In a robot's wrist, a small shaft takes the drive from a mitre gear to a ring gear that turns the tool. It runs at up to 4,800 rpm and carries 0.9 N·m at peak, in both directions, in grease.

Datum: the front face of the front bearing; positions are along the shaft.

- Front bearing: 9 × 24 × 7 mm, from 0 to 7 behind.
- Tail bearing: 8 × 22 × 7 mm, from 48.7 to 55.7 behind. A loose spacer sleeve fills the room between the bearings.
- Mitre gear: 8 mm bore with a 2 mm keyway and an M3 set screw, from 56 to 68.5 behind. A shim, nominally 0.3 mm, lies between it and the tail bearing.
- Ring gear: 53 external teeth, module 1, 20° pressure angle, from 2 to 9 ahead, 38 mm to the side.

A gearbox case begins 12 mm ahead. The shaft goes in from the front through a 25.6 mm hole, with bearings and mitre gear already on it. 600 a year.

A centre distance of 38 mm with 53 teeth at module 1 leaves 23 teeth for the pinion, 25 mm across its tips, which passes the hole. The teeth are cut on the shaft itself, so there is no joint to work loose. They are 9 mm wide against the ring gear's 7, so the full face meshes even if the ring gear sits up to 2 mm further forward, and they end 1 mm short of the gearbox case.

Behind them a 12 mm shoulder bears on the front bearing. The shaft then steps down to 9 and 8 mm, so bearings, sleeve and mitre gear all go on from the tail. A key seat, 2 mm wide and 1.2 deep, takes the mitre gear. Even there the torque gives only about 15 MPa, so wear decides the material, not strength.

That is why it is 16MnCr5: turned, key-seated, hobbed, then case-hardened on the teeth. The 9 mm journal and the whole 8 mm length are ground last, to 0.01 mm over size, for a light press in the bearings and the mitre gear.

CAD program (FreeCAD, mm):

```python
"""Pinion shaft, along z with its teeth up. z = 0 is the mitre gear's apex; the front bearing's front face is at z = 76."""

import math
import FreeCAD as App
import Part
from FreeCAD import Vector

LEAD = 0.5
SNUG = 0.01
FLOAT = 0.5
SHIM = 0.3
SHAFT_KEY = (2, 10, 1.2, 1)  # DIN 6885, for the mitre gear: side, length, depth in the shaft and in the hub

J6_MODULE = 1
J6_TEETH = (23, 53)
BACKLASH = 0.04  # off each wheel's teeth
GEAR_ROOM, GEAR_X, GEAR_FACE = (93, 76), 78, 7
MITRE_BACK = 20
Y = Vector(0, 1, 0)
Z = Vector(0, 0, 1)


def polar(r, angle):
    return Vector(r * math.cos(math.radians(angle)), r * math.sin(math.radians(angle)), 0)


def turn(profile):
    """A profile of (radius, height) turned about z, with its seam at -x, between two teeth."""
    points = [Vector(-r, 0, z) for r, z in profile]
    face = Part.Face(Part.makePolygon(points + points[:1]))
    return face.revolve(Vector(0, 0, 0), Z, 360)


def stepped(outside):
    """A turned profile from runs (diameter, from, to) of its outside, with every outer corner chamfered."""
    points = [Vector(d / 2, z, 0) for d, start, stop in outside for z in (start, stop)]
    points += [Vector(0, outside[-1][2], 0), Vector(0, outside[0][1], 0)]
    profile = []
    for k, here in enumerate(points):
        back, ahead = points[k - 1] - here, points[(k + 1) % len(points)] - here
        lead = min(LEAD, back.Length / 3, ahead.Length / 3)
        if here.x > 0 and ahead.cross(back).z > 0:
            for way in (back, ahead):
                corner = here + way * (lead / way.Length)
                profile.append((round(corner.x, 3), round(corner.y, 3)))
        else:
            profile.append((here.x, here.y))
    return profile


def key_shape(z, d=8, key=SHAFT_KEY):
    """A key in its seat in a shaft along z; it looks along +y."""
    side, length, depth = key[:3]
    r, floor = side / 2, d / 2 - depth
    low, high = z - length / 2, z + length / 2
    a, b = Vector(-r, floor, low + r), Vector(-r, floor, high - r)
    c, e = Vector(r, floor, high - r), Vector(r, floor, low + r)
    outline = Part.Wire([
        Part.makeLine(a, b),
        Part.Arc(b, Vector(0, floor, high), c).toShape(),
        Part.makeLine(c, e),
        Part.Arc(e, Vector(0, floor, low), a).toShape(),
    ])
    return Part.Face(outline).extrude(Y * side)


def involute(module, teeth):
    """A spur gear's outline, 20 degrees, with a tooth on +x."""
    pitch_r, pressure = module * teeth / 2, math.radians(20)
    base_r, tip_r, root_r = pitch_r * math.cos(pressure), pitch_r + module, pitch_r - 1.25 * module

    def roll(r):
        a = math.acos(min(base_r / r, 1))
        return math.tan(a) - a

    def half(r):
        return math.degrees((math.pi * module / 2 - BACKLASH) / (2 * pitch_r) + roll(pitch_r) - roll(r))

    middle_r = (base_r + tip_r) / 2
    edges = []
    for k in range(teeth):
        def at(r, way):
            return polar(r, 360 * k / teeth + way * half(r))

        edges += [
            Part.makeLine(at(root_r, -1), at(base_r, -1)),
            Part.Arc(at(base_r, -1), at(middle_r, -1), at(tip_r, -1)).toShape(),
            Part.Arc(at(tip_r, -1), at(tip_r, 0), at(tip_r, 1)).toShape(),
            Part.Arc(at(tip_r, 1), at(middle_r, 1), at(base_r, 1)).toShape(),
            Part.makeLine(at(base_r, 1), at(root_r, 1)),
            Part.Arc(at(root_r, 1), polar(root_r, 360 * (k + 0.5) / teeth), polar(root_r, 360 * (k + 1) / teeth - half(root_r))).toShape(),
        ]
    return Part.Face(Part.Wire(edges))


def cut_teeth(blank, module, teeth, start, stop):
    gear = involute(module, teeth)
    gear.translate(Z * start)
    around = Part.makeCylinder(module * (teeth + 4) / 2, stop - start, Z * start)
    return blank.cut(around.cut(gear.extrude(Z * (stop - start))))


MITRE_TOE = 7.5
MITRE_KEY = (MITRE_TOE + MITRE_BACK) / 2
PINION_TEETH = (GEAR_X, GEAR_X + GEAR_FACE + 2)
SPACER = (12, 8.5, MITRE_BACK + SHIM + 7, GEAR_ROOM[1] - 7)  # outside, bore, from, to: it takes the mitre gear's thrust to the front bearing
PINION_SHAFT = [
    (8 + SNUG, MITRE_TOE, SPACER[3] + FLOAT),
    (9 + SNUG, SPACER[3] + FLOAT, GEAR_ROOM[1]),
    (12, GEAR_ROOM[1], GEAR_X),
    (J6_MODULE * (J6_TEETH[0] + 2), *PINION_TEETH),
]

shaft = turn(stepped(PINION_SHAFT))
shaft = cut_teeth(shaft, J6_MODULE, J6_TEETH[0], *PINION_TEETH)
shaft = shaft.cut(key_shape(MITRE_KEY))

result = shaft
Part.show(result)
```
